A swinging crossbar in a power switch must be caught at both ends of its stroke, in each of four chambers. This part does the catching.

- Chamber floor: 40.1 mm wide. Two cross walls, 15 mm high, stand 25.2 mm either side of the plane through the crossbar's axis. The axis lies 42 mm above the floor.
- A keel 28 mm wide swings 20 degrees each way. At each end its flank stands upright, 15.2 mm from that plane, from 6 mm above the floor upward. At mid-swing its tip passes 3 mm above the floor.
- A live conductor crosses over one end, 19 mm above the floor.
- Each arrival brings about 1.1 J, to be absorbed within 4 degrees.
- 10,000 operations, -25 to 70 °C, near greased parts.
- It must stay put without loose hardware.
- 80,000 a year.

Two stops are needed, one each way, and a single moulding can hold both. HNBR suits the grease and the temperature range, and compression moulding gives thick pads directly.

Each pad fills the 10 mm between the keel's resting face and the wall behind it. Four degrees at about 30 mm from the axis is 2.1 mm of squeeze, a fifth of the pad. The mean force is 1.1 J / 2.1 mm = 520 N. It rises with the squeeze to about twice that, 1,040 N, on the 28 x 12 mm where keel and pad meet: 3.1 MPa. At a fifth of squeeze that takes HNBR of about 80 Shore A, which is the grade chosen; 60 Shore A gives less than half and would let the keel run past the 4 degrees. The pads are 32 mm wide, 2 mm more than the keel on each side, and 18 mm high overall, which passes under the conductor.

A strap 2 mm thick joins them and leaves 1 mm under the passing keel. It is drawn 0.3 mm larger than its space both ways, to wedge between the walls, but that alone won't hold it. Ordinary moulding tolerance on 50 mm of rubber is ±0.4 mm, and from 20 to -25 °C the strap shrinks about 0.3 mm more than the chamber (50 mm x 45 K x 0.00015 per K). More oversize could bow the strap up into the keel. So the strap is also glued to the floor, with a flexible contact adhesive for nitrile rubber; it needs no screw. The underside is roughened, and both faces are wiped free of grease and mould release and coated; once the coats are touch-dry, the buffer is pressed down over its whole length.

The part in build123d (millimetres):

```python
"""Buffer, of HNBR 80 Shore A. Two pads stop a keel of the rotor, one each way; the strap between them wedges into the base and is glued to its floor."""

from contextlib import contextmanager
from build123d import *

DRAFT = 0.6
CASE_WALL = 3
BACK, SEAM = -95, -50
FLOOR = BACK + CASE_WALL
CHAMBER_W = 41
SWING = 40
KEEL_W, KEEL_R, KEEL_TIP = 28, 39, 2
BUFFER_T = 10
BUFFER_H = 18
BUFFER_GRIP = 0.3


def turned(point, angle):
    return tuple(Vector(point).rotate(Axis.Z, angle))[:2]


def polar(r, angle):
    return turned((r, 0), angle)


BUFFER_FACE = turned((KEEL_R, KEEL_TIP), SWING / 2)[1]  # from the pivot, each way
BUFFER_BACK = BUFFER_FACE + BUFFER_T


@contextmanager
def layer(start, end, mode=Mode.ADD, draft=DRAFT, plane=Plane.XY):
    """Sketch at start and extrude to end, narrowing by the draft."""
    with BuildSketch(plane.offset(start), mode=Mode.PRIVATE) as sketch:
        yield sketch
    way = plane.z_dir * (end - start)
    solids = [Solid.extrude(face, way) for face in sketch.sketch.faces()]
    if draft:
        neutral = Plane(plane.offset(start).origin, z_dir=way)
        solids = [s.draft(s.faces().filter_by(plane, reverse=True), neutral, draft) for s in solids]
    add(solids, mode=mode)


def straight(start, end, mode=Mode.ADD, plane=Plane.XY):
    return layer(start, end, mode, 0, plane)


def outline(corners, mode=Mode.ADD):
    """A polygon of (x, y) or (x, y, corner radius)."""
    face = Face(Wire.make_polygon([c[:2] for c in corners]))
    for x, y, r in (c for c in corners if len(c) == 3 and c[2]):
        face = face.fillet_2d(r, [face.vertices().sort_by_distance((x, y, 0))[0]])
    add(face if face.normal_at().Z > 0 else -face, mode=mode)


def span(x0, x1, y0, y1, r=0, mode=Mode.ADD):
    outline([(x0, y0, r), (x1, y0, r), (x1, y1, r), (x0, y1, r)], mode)


def band(width, y0, y1, r=0, mode=Mode.ADD):
    span(-width / 2, width / 2, y0, y1, r, mode)


def both_ends(xs):
    return Locations(*[Pos(x, 0) * Rot(0, 0, turn) for x in xs for turn in (0, 180)])


width = CHAMBER_W - 2 * polar(SEAM - FLOOR, DRAFT)[1]
with BuildPart() as buffer:
    with straight(0, 2):
        Rectangle(width + BUFFER_GRIP, 2 * BUFFER_BACK + BUFFER_GRIP)
    with layer(2, BUFFER_H), both_ends([0]):
        band(KEEL_W + 4, BUFFER_FACE - 0.1, BUFFER_BACK + 0.1)

result = buffer.part
```
